A rake's head hangs under a boom and turns to five positions, 15 degrees apart and centred on straight. This part joins the head's beam to the pivot. Datum: pivot axis and the beam's top.

- **Beam:** 40 mm ahead to 74 mm behind, with a rear flange 42 mm deep. Weld to it.
- **Tines** sit at 0, 76.2 and 152.4 mm either side. Their M8 nuts or bolt heads stand on the beam 30 mm back and need a spanner.
- **Boom:** 50 mm wide, underside 43.5 mm up, ending 151 mm back. Leave 1.5 mm below it.
- **Pivot:** 29.6 mm journal. A weld bead 36 mm across may stand 1 mm below the boom.
- **Locking pin:** 12.7 mm, 128 mm behind the pivot, with a clip 15.5 mm up that needs finger room above it.

The pin pushes sideways with 1.9 kN, and the boom's end presses down with up to 4.1 kN. Outdoors; 1,500 a year.

A bridge shape leaves room for the tine nuts and the clip: a flat deck with two sides folded down onto the beam. The deck's top is 42 mm above the beam, and at 8 mm thick it leaves 17 mm above the clip for a finger.

The boom's end bends the deck between its sides. Over a 248 mm span, 4.1 kN gives 130 MPa if the deck's whole 184 mm length shares it, and more locally. Hence 8 mm S355.

The sides are 256 mm apart outside, so they come down between tines. They also reach behind the beam's rear flange, then slope up to the deck's rear edge.

Pivot hole and five 13.5 mm index holes are laser cut in one set-up, which keeps their spacing true. About 20 mm of metal stays between index holes. A 3 mm countersink round the 30 mm pivot hole clears the weld bead.

The part in CadQuery (millimetres):

```python
"""Saddle. The origin is on the pivot axis at the deck's top, 42 mm above the beam's top; x runs rearward, y across."""

import cadquery as cq

PLATE, PLATE_R = 8, 10
BEAM_REAR = 74
REAR_FLANGE = 42
SADDLE_W, SADDLE_H, SADDLE_FRONT, SADDLE_REAR = 256, 42, -28, 156
HEEL = 14  # the sides reach down behind the beam, and rise from this flat to the deck's rear edge
SLEEVE_HOLE = 30
WELD_GROOVE = 3  # depth of the deck's countersink, which clears the weld bead under the boom
INDEX_R, INDEX_STEP, INDEX_HOLES, INDEX_HOLE = 128, 15, 5, 13.5
INDEX_FIRST = -INDEX_STEP * (INDEX_HOLES - 1) / 2

low = -SADDLE_H - REAR_FLANGE
length = SADDLE_REAR - SADDLE_FRONT

inside = (
    cq.Workplane("XY", origin=(SADDLE_FRONT, 0, low))
    .box(length, SADDLE_W - 2 * PLATE, -low - PLATE, centered=(False, True, False))
    .edges("|X and >Z")
    .fillet(PLATE_R)
)

# the sides sit on the beam's top and behind its rear flange
side_cuts = (
    cq.Workplane("XZ")
    .polyline([(SADDLE_FRONT, -SADDLE_H), (SADDLE_FRONT, low), (BEAM_REAR, low), (BEAM_REAR, -SADDLE_H)])
    .close()
    .polyline([(BEAM_REAR + HEEL, low), (SADDLE_REAR, low), (SADDLE_REAR, -PLATE - PLATE_R)])
    .close()
    .extrude(SADDLE_W, both=True)
)

saddle = (
    cq.Workplane("XY", origin=(SADDLE_FRONT, 0, low))
    .box(length, SADDLE_W, -low, centered=(False, True, False))
    .edges("|X and >Z")
    .fillet(PLATE_R + PLATE)
    .cut(inside)
    .cut(side_cuts)
    .copyWorkplane(cq.Workplane("XY"))
    .pushPoints([(0, 0)])
    .cskHole(SLEEVE_HOLE, SLEEVE_HOLE + 2 * WELD_GROOVE, 90)
    .polarArray(INDEX_R, INDEX_FIRST, INDEX_STEP, INDEX_HOLES, fill=False)
    .hole(INDEX_HOLE)
)

result = saddle
```
